A lift's carriage is a welded steel box that runs inside a mast beam. Its top plate closes the box and gives a removable extension a place to hook on.

Datum: centreline (x), roller line (y, forward).
- It lies on two 10 mm side plates, 116 mm apart over their outsides, and on a 140 mm wide front plate at y 44 to 52.
- The beam leaves 124 mm of width up to y 26, and 158 mm beyond.
- A 4.8 mm rope rises at x 3, y −19. Near the top of its travel the plate passes the rope's 80 mm sheave, which reaches forward to y −14.6.
- The hook is 60 mm wide and 6 mm thick. It reaches down behind the front plate, leaning back 23 degrees, and is hung by hand.
- Hook pull: 2.9 kN, forward and 22 degrees downward.

One per lift, 400 a year.

This plate closes the box and takes the hook's pull on one edge. It is 6 mm S235, laser-cut, welded to the side plates and powder-coated with the carriage.

The outline follows the beam: 116 mm wide where the beam is narrow, 140 mm at the front plate. The rear edge stops at y −6, about 10 mm clear of the rope and 8.6 mm clear of the sheave.

The slot is 72 × 18 mm and ends flush with the back of the front plate. The leaning hook fills about 9 mm of the 18, and the rest is room to swing it in. In front of the slot remains a strip 8 mm wide, lying on the front plate, which takes the downward share.

The forward share, 2.7 kN, bends the strip. The slot is only 12 mm longer than the hook, so the stiff hook bears near the strip's ends: 1.35 kN × 6 mm = 8 Nm, about 127 MPa. A much longer slot would raise that quickly.

The model, in FreeCAD:

```python
"""Carriage cap."""

import FreeCAD as App
import Part
from FreeCAD import Vector

CARRIAGE_OUT = 58
FACE_Y = 44
FACE_T = 8
FACE_W = 140
CAP_T = 6


def mirrored(*half):
    return [*half, *[(-x, y) for x, y in reversed(half)]]


outline = mirrored((CARRIAGE_OUT, -6), (CARRIAGE_OUT, 30), (FACE_W / 2, 38), (FACE_W / 2, FACE_Y + FACE_T))
points = [Vector(x, y, 0) for x, y in outline]
cap = Part.Face(Part.makePolygon(points + points[:1])).extrude(Vector(0, 0, -CAP_T))

# takes the extension's hook
hook_slot = Part.makeBox(72, 18, CAP_T, Vector(-72 / 2, FACE_Y - 18, -CAP_T))
upright = [e for e in hook_slot.Edges if abs(e.Vertexes[0].Z - e.Vertexes[1].Z) > 1e-6]
hook_slot = hook_slot.makeFillet(3, upright)

result = cap.cut(hook_slot)
Part.show(result)
```
